On a cable stripper, a panel with openings for different wires slides up and down in the frame. The user clamps it at the chosen height with this part, on the left of the machine. Distances are from the outer face of the left upright.

- The upright has an M6 thread right through a wall 10 mm thick.
- The panel's edge lies 10.2 mm inwards when clamped, and must be pressed there.
- The pressing screw is a standard M6 x 20 with a hexagon head, 10 mm across flats and 4 mm thick. It must turn with this part and never pull out of it.
- Finger and thumb turn it, with 1.5 N m at the very most (an estimate). One turn frees the panel.
- Hands may be dusty; the workshop is dry.
- Needed: 4,000 a year.

Clamping force has to reach the panel, not the upright. The screw therefore stands out 11 mm, and with its tip on the panel the hub stays 0.8 mm clear of the frame.

The knob is phenolic (bakelite), pressed in a mould around the screw's head. The hexagon passes on the torque, and 9 mm of hub below the head stops it pulling out. Another 5.5 mm of phenolic covers it at the centre.

The rim is 25 mm across, so the full 1.5 N m takes 1.5 / 0.0125 = 120 N at the fingertips. Seven lobes with hollows 2 mm deep give dusty fingers a hold. A hub 9.5 mm high keeps the rim about 10 mm off the upright, which leaves room for fingertips behind it.

The mould parts under the lobes. Hub and rim each taper by 1° away from that line, so both halves draw off without slides.

CAD program (CadQuery, mm):

```python
"""Side knob."""

import math
import cadquery as cq

LOBES, KNOB_DRAFT = 7, 1
SIDE_KNOB = dict(d=25, hub_d=15, hub_h=9.5, rim_h=7.5, dome_h=1.5, scallop=2)
STUD_L, STUD_OUT = 20, 11  # M6 bolt moulded into the side knob


def turned(points):
    """A solid about Z from its half section, given as (radius, z)."""
    return cq.Workplane("XZ").polyline(points).close().revolve(360, (0, 0), (0, 1))


def hexagon(af, height):
    """A hexagon on z = 0, its corners turned off at 30 degrees."""
    corner = af / math.sqrt(3)
    drop = (corner - af / 2) * math.tan(math.radians(30))
    blank = turned([(0, 0), (af / 2, 0), (corner, drop), (corner, height - drop), (af / 2, height), (0, height)])
    return cq.Workplane("XY").polygon(6, 2 * corner).extrude(height).intersect(blank)


def star_knob(d, hub_d, hub_h, rim_h, dome_h, scallop):
    """A lobed, domed knob whose hub stands on z = 0. The mould parts under the lobes."""
    lean, height, cutter = math.tan(math.radians(KNOB_DRAFT)), rim_h + dome_h, 0.16 * d
    rim = d / 2 - lean * rim_h
    dome_r = (rim**2 + dome_h**2) / (2 * dome_h)
    knob = (
        cq.Workplane("XZ")
        .lineTo(0, hub_h + height)
        .radiusArc((rim, hub_h + rim_h), dome_r)
        .lineTo(d / 2, hub_h)
        .lineTo(hub_d / 2, hub_h)
        .lineTo(hub_d / 2 - lean * hub_h, 0)
        .close()
        .revolve(360, (0, 0), (0, 1))
    )
    cone = cq.Solid.makeCone(cutter, cutter + lean * height, height)
    scallops = (
        cq.Workplane("XY", origin=(0, 0, hub_h))
        .polarArray(d / 2 - scallop + cutter, 360 / LOBES / 2, 360, LOBES)
        .eachpoint(lambda loc: cone.moved(loc))
    )
    knob = knob.cut(scallops)
    knob = (
        knob.edges()
        .filter(lambda e: e.geomType() == "BSPLINE" and abs(e.tangentAt(0.5).z) > 0.99)
        .fillet(d / 15)
    )
    return knob.faces(">Z").edges().fillet(d / 50)


def shank(d, length):
    """Half section of a screw's shank under z = 0, with its chamfered tip."""
    return [(0, -length), (0.4 * d, -length), (d / 2, 0.1 * d - length), (d / 2, 0)]


def make_knob_stud():
    return hexagon(10, 4).union(turned([*shank(6, STUD_L), (0, 0)]))


result = star_knob(**SIDE_KNOB).cut(make_knob_stud().translate((0, 0, STUD_L - STUD_OUT)))
```
